Background: small rollers guide a sealing strip in a cleanroom slide. Each turns on two ball bearings around a standing axle, which is the piece wanted here. All positions are from the roller's middle.

- Bearings: bore 3, width 3, pressed into the roller with their inner faces at ±19. The second one is fitted after the axle is in, so nothing may press on the inner rings.
- The roller's bore between the bearings is 5.
- The axle's ends lie in open slots, 3.05 wide and 64 long overall, on both sides of a pocket 47 long.
- On half of the axles, set screws press at ±27.5.
- The strip loads each roller with about 5 N.
- It cannot be oiled.
- 1,200 a year.

Strength is no issue: each bearing passes 2.5 N to a slot that begins 3 mm away, which bends a 3 mm journal to about 3 MPa. Fit and assembly decide the shape.

The journals are 2.99 mm, so they slip through the bearings and drop into the slots. Between them the axle stays 4 mm thick. Its shoulders stand at ±18.9, 0.1 mm inside each bearing, so the roller has 0.2 mm of end play and the bearings are never squeezed. The thick part clears the roller's bore by 0.5 mm.

At 62 mm long, the axle reaches 7.5 mm into each slot, which also gives the set screws a place to press. The 2 mm left in the slots lets it drop in freely.

It is a length of ground 4 mm rod with both ends turned down close to the collet. Stainless 303 cuts cleanly and does not rust without oil. Chamfers of 0.3 mm lead the ends into the bearings.

The model, in OpenSCAD:

```openscad
// Roller axle.

$fn = 96;

ROLLER_BEARING = [3, 7, 3];
ROLLER_L = 44;
// each roller turns on one shouldered axle
AXLE_D = 4;
AXLE_L = 62;
AXLE_CHAMFER = 0.3;
AXLE_JOURNAL = ROLLER_BEARING[0] - 0.01;  // slip fit in the bearings
AXLE_PLAY = 0.2;  // end play between them
BEARING_Y = ROLLER_L / 2 - ROLLER_BEARING[2];
AXLE_SHOULDER = BEARING_Y - AXLE_PLAY / 2;

module axle() {
    r = AXLE_JOURNAL / 2;
    rotate_extrude()
        polygon([
            [0, -AXLE_L / 2],
            [r - AXLE_CHAMFER, -AXLE_L / 2],
            [r, -AXLE_L / 2 + AXLE_CHAMFER],
            [r, -AXLE_SHOULDER],
            [AXLE_D / 2, -AXLE_SHOULDER],  // between the inner rings
            [AXLE_D / 2, AXLE_SHOULDER],
            [r, AXLE_SHOULDER],
            [r, AXLE_L / 2 - AXLE_CHAMFER],
            [r - AXLE_CHAMFER, AXLE_L / 2],
            [0, AXLE_L / 2]
        ]);
}

axle();
```
